We need the body of a rotary airlock valve, 150 a year. Its axis is horizontal. Measure along it from the plane of the two vertical port centrelines.

- Inside, flexible rotor lips sweep a 494 mm bore. They tolerate 1 mm of out-of-round.
- At +138 mm a flat end wall, 498 mm in diameter, is welded against the body's end.
- At −136 mm a flat ring with a 494 mm bore is welded on. The rotor comes out through it.
- Top and bottom, a neck of 254 mm bore stands on the outer surface. The necks are cut to suit the body.
- A motor bracket is welded to one side and brings in 3.5 kN of chain pull.

Inside pressure is 5 kPa, with abrasive dust. We can't bore a part this size.

With no boring, roundness has to come from rolling. I use 5 mm S235 plate, 274 mm long, rolled to a 494 mm bore and closed by one butt weld. Pressure asks for almost nothing: 0.005 × 247 / 5 = 0.25 MPa. The thickness serves the welds and the motor bracket, and it leaves a 3 mm ledge outside the end wall for a corner weld.

The ports are milled after rolling. They take 253 mm out of the 274 mm length and leave strips of 9.5 and 11.5 mm, which would kink in the rolls if the holes were cut first.

Each port is 1 mm smaller than the neck's bore, so the neck has a 0.5 mm land to stand on. The seam lies midway between the ports, where it runs unbroken from end to end.

The model, in FreeCAD:

```python
"""Drum."""

import math

import FreeCAD as App
import Part
from FreeCAD import Vector

SEAM = 0.25  # root gap of a rolled shell's butt weld
DRUM_R, DRUM_T, DRUM_W = 247, 5, 138
DRUM_OUT = DRUM_R + DRUM_T
NECK_R = 127
PORT_R = NECK_R - 0.5  # leaves the neck a land to stand on
RING_W = 136


def rolled_skin(radius, thickness, bottom, top):
    """A shell rolled about z, with its seam toward +x."""
    gap = math.degrees(SEAM / radius)
    profile = Part.makePolygon([
        Vector(radius - thickness, 0, bottom),
        Vector(radius, 0, bottom),
        Vector(radius, 0, top),
        Vector(radius - thickness, 0, top),
        Vector(radius - thickness, 0, bottom),
    ])
    skin = Part.Face(profile).revolve(Vector(0, 0, 0), Vector(0, 0, 1), 360 - gap)
    return skin.rotated(Vector(0, 0, 0), Vector(0, 0, 1), gap / 2)


skin = rolled_skin(DRUM_OUT, DRUM_T, -RING_W, DRUM_W)
port = Part.makeCylinder(PORT_R, 3 * DRUM_R, Vector(0, -1.5 * DRUM_R, 0), Vector(0, 1, 0))
drum = skin.cut(port)

result = drum
Part.show(result)
```
